A gearbox hangs on the shaft that it turns. This part stops its housing from turning with the shaft. Places are given from the shaft's axis, toward the rear and downward.

- The gearbox has four M8 threads in flat pads, at 30 and 94 mm to the rear and 35 and 91 mm down.
- The anchor is a rubber bush with an outer tube of 25 mm diameter, 296.5 mm to the rear and 65.5 mm down. The tube must be pressed in. Its middle lies 5 mm outward from the plane of the pads.
- The gearbox gives 170 N m, with peaks of 400 N m, in both directions.
- A sheet covers the space from 1 mm above axis height upward.
- The air is dusty. We need 20 a year.

The bush is 304 mm from the shaft's axis, so the peak torque loads it with 400 / 0.304 = 1,320 N. The rubber lets the gearbox follow the shaft without straining its bearings.

The bush's middle is 5 mm from the pads, so a flat 10 mm plate holds it centrally with no offset. I use S235. The highest bending is at the rear screws, 202 mm from the bush: 1,320 × 0.202 = 267 N m. The plate is 82 mm high there, and with two holes taken off its modulus is about 7,700 mm³. That gives 35 MPa.

From there the outline tapers to a 23 mm radius round the bush and stays below axis height. The laser cuts the outline and the four screw holes, which are finished to 9 mm. The bush's hole is reamed to 25 mm and chamfered on both sides for pressing in.

The part in OpenSCAD (millimetres):

```openscad
// Torque plate.

$fn = 96;

CLEAR_8 = 9;
BUSH_10 = 25;  // rubber bush with a bore of 10: diameter of the outer tube
LEAD_IN = 0.5;
PILLOW_HEIGHT = 36.5;
WORM_ARM = 100;
MAIN_TUBE = [80, 80, 4];
FLAT_TUBE = [80, 40, 4];
LIGHT_TUBE = [40, 40, 3];
PLATE_T = 10;
TUBE = MAIN_TUBE[0];
BASE_Z = 90;
BASE_TOP = BASE_Z + TUBE / 2;
CANTILEVER_Z = 1535;
CANTILEVER_TOP = CANTILEVER_Z + FLAT_TUBE[1];
FEED_Z = 296.5;
TORQUE_LUG_REACH = FEED_Z - WORM_ARM - BASE_TOP;
RAIL_PAD = [35, 10];
RAIL_Z = CANTILEVER_TOP + RAIL_PAD[1];
BLOCK_HEIGHT = 30;
CARRIAGE_Y = -520;
BEAM_Y = 100;
BEAM = LIGHT_TUBE[0];
CARRIAGE_T = 12;
BLOCK_SEAT = [80, 2];
CARRIAGE_Z = RAIL_Z + BLOCK_HEIGHT - BLOCK_SEAT[1];
BEAM_BOTTOM = CARRIAGE_Z + CARRIAGE_T;
BEAM_FRONT = CARRIAGE_Y - BEAM_Y - BEAM / 2;
SHEAR_PLATE_T = 4;
SWING_Z = 1620;
BEARING_POST = 40;
SWING_Y = BEAM_FRONT - BEARING_POST - PILLOW_HEIGHT;
GEARBOX_OFFSET = 63;
TORQUE_HOLES = [for (y = [30, 94], z = [-28, 28]) [y, z - GEARBOX_OFFSET]];
TORQUE_EYE = [CARRIAGE_Y + BEAM_Y - SWING_Y, BEAM_BOTTOM - SHEAR_PLATE_T - TORQUE_LUG_REACH - SWING_Z];  // the bush, to the rear and upward from the shaft's axis

eps = 0.01;

// A bore through a plate on z = 0, with chamfers at both mouths.
module bore_with_lead_ins(diameter, thickness) {
    r = diameter / 2;
    rotate_extrude()
        polygon([
            [0, -LEAD_IN],
            [r, -LEAD_IN],
            [r + LEAD_IN, 0],
            [r, LEAD_IN],
            [r, thickness - LEAD_IN],
            [r + LEAD_IN, thickness],
            [r, thickness + LEAD_IN],
            [0, thickness + LEAD_IN]
        ]);
}

// The torque arm of the gearbox, drawn about the shaft's axis, x to the rear and y upward; the gearbox's pads bear on z = PLATE_T.
module torque_plate() {
    difference() {
        linear_extrude(PLATE_T)
            hull() {
                for (spot = TORQUE_HOLES)
                    translate(spot) circle(13);
                translate(TORQUE_EYE) circle(23);
            }
        for (spot = TORQUE_HOLES)
            translate([spot[0], spot[1], -eps])
                cylinder(d = CLEAR_8, h = PLATE_T + 2 * eps);
        translate([TORQUE_EYE[0], TORQUE_EYE[1], 0])
            bore_with_lead_ins(BUSH_10, PLATE_T);
    }
}

torque_plate();
```
